Bottom of a toy robot's hip: it closes the gearbox and carries both legs. 200,000 a year.

Origin: motor axis, hip floor; y rearward, z up, mm.
- Hip: its rear wall meets the rim at z -4.8, from y 5.6 back to 15.5. Ahead of that the deck stands free inside the hip's skirt, half-width 15.4 and y from -8.9, under the hip's floor, whose underside is at z -1.1. Sockets 3.8 to 3.9 across, z -3.9 to -2.8, at (±7.2, -6.2) and (±9.4, 9.7); 1.7 tapping screws enter 3.9 from above.
- Motor: pressed into the hip, 7 across, face at z -2.8; 4.2 pinion down to -7.8.
- First gear: (4.55, 4.5), 10.2 across, underside -7.5; 1.0 pin down to -9.8.
- Second gear: (0, 9), underside -5.6; 1.2 pin down to -8.
- Legs: tees slide in from the sides. Necks y -6.4 to 2.8, outward from x ±10.6; flanges 1.2 longer at each end, undersides at -7.55. A 1.7 screw holds each leg from above at (±8.4, -2.3).

A kick puts up to 1.0 N on a foot 43 below. Greased inside.

Gears and legs refer to this piece, and it backs the motor, so I mould it in one, as a shallow ABS tray. It has a 1.1 mm floor and a rim that meets the hip at the rear. In front 3.7 mm stays open between the rim and the hip's floor. At the sides the legs' slots cut the rim away, and a little more stays open above the tees. The hip's skirt screens that gap but does not seal it, so the grease must go on thinly.

The kick gives 1.0 x 43 = 43 N mm on a leg. Over a neck 9.2 mm long that is about 5 N at each end of the tee. The floor is therefore thickened to 1.6 mm under the flanges. The slots open sideways, so the legs slide in, and a screw keeps each of them there.

Four 3.7 mm bosses rise to z -2.8 into the hip's sockets. They align the two gearbox halves and take the screws in 1.35 mm pilots, 4.5 mm deep.

Each gear pin stands in a blind boss whose top carries the gear. The first boss reaches below the floor, because its pin does. With one taper over its whole length, it would be 0.03 mm wider at its lower end than at the floor, 1.5 mm above, and would catch in the mould. It therefore narrows by 0.5° both upward and downward from the middle of the floor.

Part of a ring backs the motor's face. It is cut away on the first gear's side, so that the pinion can mesh.

CAD program (CadQuery, mm):

```python
"""Gear deck."""

import math
import cadquery as cq

WALL = 1.1
DRAFT = 1
PLAY = 0.2
LEAD_IN = 0.3
SEAT = 0.1  # round trapped pieces
LOCATE = 0.04  # round captive pins
SCREW_PILOT = 1.35
SCREW_PILOT_DEPTH = 4.5
SCREW_CLEAR = 1.95
BOSS_D = 3.7
LEG_NECK_X = (10.6, 15.4)
LEG_NECK_Y = (-6.4, 2.8)
LEG_FLANGE = 1.2
THIGH_SCREW = (8.4, -2.3)  # down through the deck into the leg
HIP_SPLIT_Z = -4.8
HIP_SCREWS = [(7.2, -6.2), (9.4, 9.7)]
HIP_SCREW_Z, HIP_SOCKET_L = -1.7, 1.1
DECK = [(0, -8.9), (14.4, -8.9), (15.4, -7), (15.4, 1.5), (11.3, 5.6), (13.3, 11.3, 2.8), (5, 15.5, 8), (0, 15.5)]
DECK_Z, DECK_WEB = (-9.2, -8.1), [(9.4, 8), (10.6, 6.5), (12.3, 10.8, 1.5), (8.4, 13), (7.9, 10.6)]
LEG_SEAT, LEG_SEAT_Z = [(6.4, -8), (14, -8), (15.2, -6.8), (15.2, 1.5), (11.2, 5.5), (8.5, 5.5), (8.5, 0), (6.4, 0)], -7.6
LEG_BUTTRESS = [(10, 4), (12.8, 4), (11.2, 5.6), (11.2, 8), (10, 8)]
MOTOR_D = 7
MOTOR_Z = -2.8
MODULE = 0.4
PINION_TEETH, WHEEL_TEETH, LAST_TEETH, RING_TEETH = 8, 24, 9, 54
PINION_R = (1.18, 2.12)
WHEEL_R = (4.14, 5.12)
GEAR_PINS = [(1, 8, -9.8), (1.2, 12, -8)]
GEAR_1_Z = -7.5
GEAR_2_Z = -5.6
MESH = MODULE * (PINION_TEETH + WHEEL_TEETH) / 2
GEAR_2_AT = (0, MODULE * (RING_TEETH - LAST_TEETH) / 2)
GEAR_1_AT = (math.sqrt(MESH**2 - GEAR_2_AT[1] ** 2 / 4), GEAR_2_AT[1] / 2)


def tan(degrees):
    return math.tan(math.radians(degrees))


def polar(r, degrees):
    return r * math.cos(math.radians(degrees)), r * math.sin(math.radians(degrees))


def flipped(corners, sign=-1):
    return [(sign * c[0], *c[1:]) for c in corners]


def both(half):
    """The whole outline from a half that starts and ends on the middle line."""
    side = half[1:-1]
    return side + flipped(side[::-1])


def rect(a0, a1, b0, b1):
    return [(a0, b0), (a1, b0), (a1, b1), (a0, b1)]


def inset(corners, t):
    """The outline moved inward by t."""
    ring = [cq.Vector(*c[:2]) for c in corners]
    turn = math.copysign(1, sum(a.cross(b).z for a, b in zip(ring, ring[1:] + ring[:1])))
    moved = []
    for k, corner in enumerate(corners):
        u = (ring[k] - ring[k - 1]).normalized()
        v = (ring[(k + 1) % len(ring)] - ring[k]).normalized()
        p = ring[k] + cq.Vector(0, 0, turn).cross(u + v) * (t / (1 + u.dot(v)))
        r = corner[2] if len(corner) > 2 else 0
        moved.append((p.x, p.y, r and max(r - math.copysign(1, turn * u.cross(v).z) * t, 0.2)))
    return moved


def outline(corners, z):
    """A wire of lines and corner arcs at height z."""
    ring, runs = [cq.Vector(*c[:2]) for c in corners], []
    for k, corner in enumerate(corners):
        p, r = ring[k], corner[2] if len(corner) > 2 else 0
        a, b = ring[k - 1] - p, ring[(k + 1) % len(ring)] - p
        half = a.getAngle(b) / 2
        r = min(r, 0.49 * min(a.Length, b.Length) * math.tan(half))
        if r:
            u, v = a.normalized(), b.normalized()
            reach = r / math.tan(half)
            runs.append([p + u * reach, p + (u + v).normalized() * (r / math.sin(half) - r), p + v * reach])
        else:
            runs.append([p])
    path = cq.Workplane("XY", origin=(0, 0, z)).moveTo(runs[0][0].x, runs[0][0].y)
    for run, following in zip(runs, runs[1:] + runs[:1]):
        if len(run) == 3:
            path = path.threePointArc(run[1], run[2])
        path = path.lineTo(following[0].x, following[0].y)
    return path.wire().val()


def pad(start, end, corners, draft=DRAFT):
    """The outline extruded from start to end, narrowing by the draft."""
    tip = inset(corners, abs(end - start) * tan(draft))
    return cq.Workplane(obj=cq.Solid.makeLoft([outline(corners, start), outline(tip, end)], True))


def boss(start, end, centre, d, draft=0):
    """A round boss of diameter d at start, narrowing by the draft."""
    length = abs(end - start)
    foot, along = cq.Vector(*centre, start), cq.Vector(0, 0, math.copysign(1, end - start))
    if draft:
        return cq.Workplane(obj=cq.Solid.makeCone(d / 2, d / 2 - length * tan(draft), length, foot, along))
    return cq.Workplane(obj=cq.Solid.makeCylinder(d / 2, length, foot, along))


def bore(start, end, centre, d, draft=0, lead=0):
    """A cored hole from its mouth at start; lead chamfers the mouth."""
    hole = boss(start, end, centre, d, draft)
    if lead:
        hole = hole.union(boss(start, start + math.copysign(2 * lead, end - start), centre, d + 2 * lead, 45))
    return hole


low, floor = DECK_Z
deck = pad(HIP_SPLIT_Z, low, both(DECK))
deck = deck.cut(pad(floor, HIP_SPLIT_Z, inset(both(DECK), WALL), -0.6))

for side in (1, -1):
    (front, rear), inner = LEG_NECK_Y, LEG_NECK_X[0] - 0.2
    seat = (
        pad(floor, LEG_SEAT_Z, flipped(LEG_SEAT, side), 0)
        .union(pad(floor, HIP_SPLIT_Z, flipped(LEG_BUTTRESS, side), 0.5))
        .cut(bore(floor, LEG_SEAT_Z, GEAR_1_AT, 2 * WHEEL_R[1] + 0.4))
    )
    neck = rect(LEG_NECK_X[0] - 0.3, 20, front - LEG_FLANGE - PLAY, rear + LEG_FLANGE + PLAY)
    mouth = [(14.6, front - SEAT), (15.6, front - 0.7), (20, front), (20, 6), (13, 6), (13, rear + 0.6), (12.4, rear + SEAT)]
    mouth = [(inner, front - SEAT), *mouth, (inner, rear + SEAT)]
    deck = (
        deck.union(seat)
        .cut(pad(LEG_SEAT_Z, 0, flipped(neck, side), -0.5))
        .cut(pad(low, LEG_SEAT_Z, flipped(mouth, side), 0))
        .cut(bore(LEG_SEAT_Z, low, (side * THIGH_SCREW[0], THIGH_SCREW[1]), SCREW_CLEAR))
    )

socket_top = HIP_SCREW_Z - WALL
for x, y in HIP_SCREWS:
    for side in (1, -1):
        at = (side * x, y)
        socket = (
            cq.Workplane("XY", origin=(*at, socket_top - HIP_SOCKET_L))
            .circle(BOSS_D / 2)
            .extrude(HIP_SOCKET_L)
            .faces(">Z")
            .edges()
            .chamfer(LEAD_IN)
        )
        deck = deck.union(boss(socket_top - HIP_SOCKET_L, low, at, BOSS_D, -0.5)).union(socket)
        if y > 0:  # a web to the wall
            deck = deck.union(pad(floor, HIP_SPLIT_Z, flipped(DECK_WEB, side), 0.5))
        deck = deck.cut(bore(socket_top, socket_top - SCREW_PILOT_DEPTH, at, SCREW_PILOT, lead=0.2))

for at, top, (d, _, end) in zip((GEAR_1_AT, GEAR_2_AT), (GEAR_1_Z, GEAR_2_Z), GEAR_PINS):
    for tip in (top - SEAT, end - 0.9):  # narrows both ways from within the floor, to leave the mould
        deck = deck.union(boss((low + floor) / 2, tip, at, 3.2, 0.5))
    deck = deck.cut(bore(top - SEAT, end, at, d + LOCATE, lead=LEAD_IN))
deck = deck.cut(bore(GEAR_1_Z - SEAT, HIP_SPLIT_Z, GEAR_1_AT, 2 * WHEEL_R[1] + 0.4))

# the motor's seat
motor_seat = (
    boss(floor, MOTOR_Z - SEAT, (0, 0), MOTOR_D + 0.6, DRAFT)
    .cut(bore(floor, MOTOR_Z, (0, 0), 2 * PINION_R[1] + 0.7, -DRAFT))
    .intersect(pad(floor, MOTOR_Z, [(0, 0), polar(9, 150), polar(9, 235), polar(9, 320)]))
)

result = deck.union(motor_seat)
```
